In a rotary selector valve, 400 a year, this block connects 14 hoses to a fixed ceramic disc above it. From the centre of its top face, the disc has 6 mm holes at the centre and at 13 even steps on a 46 mm radius, the first toward -y; it lies 0.1 mm above the face, and each hole is sealed by an O-ring of 8 mm bore and 2 mm cord. A 4 × 16 mm pin at x 0, y 24 must stand 4 mm proud to keep the disc from turning against 3 N m. Four M5 screws at x ±45, y ±45 come down through a 140 mm housing ring and end 8 mm below the face. The hose fittings enter from below, with 6 mm long G1/8 threads and 14 mm hexagons. Formalin, ethanol and xylene pass at room temperature and up to 45 kPa.

All three fluids are harmless to acetal at room temperature, and it turns and taps cleanly. The block is a plain disc, 140 mm across like the ring above it and 20 mm thick, turned from bar and then drilled, tapped and counterbored on a mill.

The thickness comes from what meets inside it. The fittings' holes are drilled 12 mm deep from below, with 8 mm for the thread. The O-ring seats are 1.45 mm deep from above. Between drill point and seat 3.9 mm remains, pierced only by the 6 mm bore.

With the 0.1 mm gap, each ring is squeezed from 2 to 1.55 mm, or 22%. The seats are 11.8 mm wide, slightly under the ring, so the rings stay put during assembly. Neighbouring fittings have almost 6 mm between their corners.

The pin sits 12 mm deep. At 3 N m it presses with 125 N, on average under 3 MPa on the acetal.

The part in CadQuery (millimetres):

```python
"""Port block. The origin is the centre of the underside; the top face lies at z = 20."""

import math
import cadquery as cq

G18 = 9.73
BORE = 6
PORT_R = 46
PORTS = [(PORT_R * math.sin(k * math.tau / 13), -PORT_R * math.cos(k * math.tau / 13)) for k in range(13)] + [(0, 0)]
VALVE_D = 140
BLOCK_H = 20
VALVE_SCREWS = [(x, y) for x in (-45, 45) for y in (-45, 45)]
PORT_GLAND, PORT_DEEP, DOWEL, DOWEL_DEEP = (11.8, 1.45), 12, (0, 24), 12


def drilling(d, depth):
    """Blind hole that ends in the drill's point."""
    return (
        cq.Workplane("XZ")
        .polyline([(0, 0), (d / 2, 0), (d / 2, depth), (0, depth + 0.3 * d)])
        .close()
        .revolve(360, (0, 0, 0), (0, 1, 0))
    )


gland_d, gland_depth = PORT_GLAND
port_drill = drilling(8.8, PORT_DEEP).val()
port_drillings = cq.Workplane("XY").pushPoints(PORTS).eachpoint(lambda loc: port_drill.moved(loc))
dowel_hole = drilling(4, DOWEL_DEEP).rotate((0, 0, 0), (1, 0, 0), 180).translate((*DOWEL, BLOCK_H))

ports = (
    cq.Workplane("XY")
    .circle(VALVE_D / 2)
    .extrude(BLOCK_H)
    .faces(">Z")
    .workplane(origin=(0, 0, 0))
    .pushPoints(PORTS)
    .cboreHole(BORE, gland_d, gland_depth)
    .cut(dowel_hole)
    .cut(port_drillings)
    .copyWorkplane(cq.Workplane("XY"))
    .pushPoints(PORTS)
    .circle(G18 / 2)
    .cutBlind(8)
    .copyWorkplane(cq.Workplane("XY"))
    .pushPoints(VALVE_SCREWS)
    .circle(5 / 2)
    .cutBlind(BLOCK_H)
)

result = ports
```
